To tension a robot's wrist belt, its motor has to move along the forearm and then be locked. This part carries the motor on a flat aluminium floor. Origin: the motor's axis at that floor; x points to the driven pulley. The motor comes from below through an opening in the floor: 110 mm square flange, Ø95 pilot, four M8 screws on Ø130 that reach 8 mm past the flange. The floor has M6 threads at x = -18 and 55, y = ±67. An M6 adjusting screw points along the x axis, 5 mm above the floor, from a wall behind. That wall is round, of 79 mm radius about x = -2.3. Adjustment is 2.5 mm each way. The belt pulls up to 500 N; the place is dry. Make 300 a year.

A flat steel plate does this job: S235, laser-cut, with the pilot bore and threads machined afterwards and zinc plating against rust.

It is 10 mm thick. That takes the 8 mm reach of the motor's M8 screws and leaves 2 mm above and below the M6 thread in its rear edge, where the adjusting screw draws the plate back and tightens the belt. The thread is 19 mm deep and stops short of the motor's Ø95 bore.

Four slots, 6.6 mm wide with 5 mm of travel, sit over the floor's threads, and their screws lock the setting. They lie outside the motor's flange, so they can be loosened from above with the motor in place.

The plate is 150 mm wide. Its rear corners are cut back by slanting edges to follow the round wall. These edges meet the sides at x = -22, which leaves 1 mm to the wall at full backward travel. If they met the sides at x = -26, the plate would touch the wall after 2.1 mm, 0.4 mm short of the 2.5 mm needed.

The model, in FreeCAD:

```python
"""J5 slide."""

import math
import FreeCAD as App
import Part
from FreeCAD import Vector

LEAD_IN = 0.5
SLIDE_T, SLIDE_R, SLIDE_TRAVEL, SLIDE_SCREWS = 10, 75, 5, [(-18, 67), (-18, -67), (55, 67), (55, -67)]
SLIDE_NOSE, SLIDE_SHOULDER, SLIDE_BACK = 14, (55, 54), 22
M5 = dict(pilot=95, pcd=130, m=8)
PITCH = {3: 0.5, 4: 0.7, 5: 0.8, 6: 1, 8: 1.25, 10: 1.5, 12: 1.75, 16: 2, 20: 2.5}
CLEARANCE = {3: 3.4, 4: 4.5, 5: 5.5, 6: 6.6, 8: 9, 10: 11, 12: 13.5, 16: 17.5}


def polar(r, angle):
    return r * math.cos(math.radians(angle)), r * math.sin(math.radians(angle))


def ring(pcd, n):
    """n evenly spaced spots."""
    return [polar(pcd / 2, 360 * (k + 0.5) / n) for k in range(n)]


def slot(x, y, travel, d, height):
    """An upright slot along x from z = 0, centred on (x, y)."""
    a, r = travel / 2, d / 2
    edges = [
        Part.LineSegment(Vector(x - a, y - r, 0), Vector(x + a, y - r, 0)).toShape(),
        Part.Arc(Vector(x + a, y - r, 0), Vector(x + a + r, y, 0), Vector(x + a, y + r, 0)).toShape(),
        Part.LineSegment(Vector(x + a, y + r, 0), Vector(x - a, y + r, 0)).toShape(),
        Part.Arc(Vector(x - a, y + r, 0), Vector(x - a - r, y, 0), Vector(x - a, y - r, 0)).toShape(),
    ]
    return Part.Face(Part.Wire(edges)).extrude(Vector(0, 0, height))


def tapped_blind(origin, direction, m, depth):
    """The room that a blind tapped hole takes: the thread, the rest of the drilled hole and its tip."""
    r = (m - PITCH[m]) / 2
    drilled = depth + 2 * PITCH[m]
    return [
        Part.makeCylinder(m / 2, depth + 0.5, origin - direction * 0.5, direction),
        Part.makeCylinder(r, drilled - depth, origin + direction * depth, direction),
        Part.makeCone(r, 0, 0.6 * r, origin + direction * drilled, direction),
    ]


def slide_plate():
    """The J5 motor's plate: the jack screw draws it back in its slots to tension the belt."""
    end = SLIDE_SCREWS[2][0] + SLIDE_TRAVEL / 2 + SLIDE_R - SLIDE_SCREWS[2][1]
    points = [(-SLIDE_R, -SLIDE_NOSE), (-SLIDE_SHOULDER[0], -SLIDE_SHOULDER[1]), (-SLIDE_BACK, -SLIDE_R), (end, -SLIDE_R),
              (end, SLIDE_R), (-SLIDE_BACK, SLIDE_R), (-SLIDE_SHOULDER[0], SLIDE_SHOULDER[1]), (-SLIDE_R, SLIDE_NOSE)]
    profile = Part.makePolygon([Vector(x, y, 0) for x, y in points + points[:1]])
    plate = Part.Face(profile).extrude(Vector(0, 0, SLIDE_T))
    return plate.makeFillet(6, [e for e in plate.Edges if e.BoundBox.ZLength > SLIDE_T / 2])


def make_j5_slide():
    slide = slide_plate()
    for x, y in SLIDE_SCREWS:
        slide = slide.cut(slot(x, y, SLIDE_TRAVEL, CLEARANCE[6], SLIDE_T))

    # motor pilot, with a lead-in at its mouth
    r = M5["pilot"] / 2
    slide = slide.cut(Part.makeCylinder(r, SLIDE_T + 2, Vector(0, 0, -1)))
    slide = slide.cut(Part.makeCone(r + LEAD_IN, r, LEAD_IN))

    # motor screws
    for x, y in ring(M5["pcd"], 4):
        slide = slide.cut(Part.makeCylinder(M5["m"] / 2, SLIDE_T + 1, Vector(x, y, -0.5)))

    # jack screw
    for cutter in tapped_blind(Vector(-SLIDE_R, 0, SLIDE_T / 2), Vector(1, 0, 0), 6, 19):
        slide = slide.cut(cutter)
    return slide.removeSplitter()


result = make_j5_slide()
Part.show(result)
```
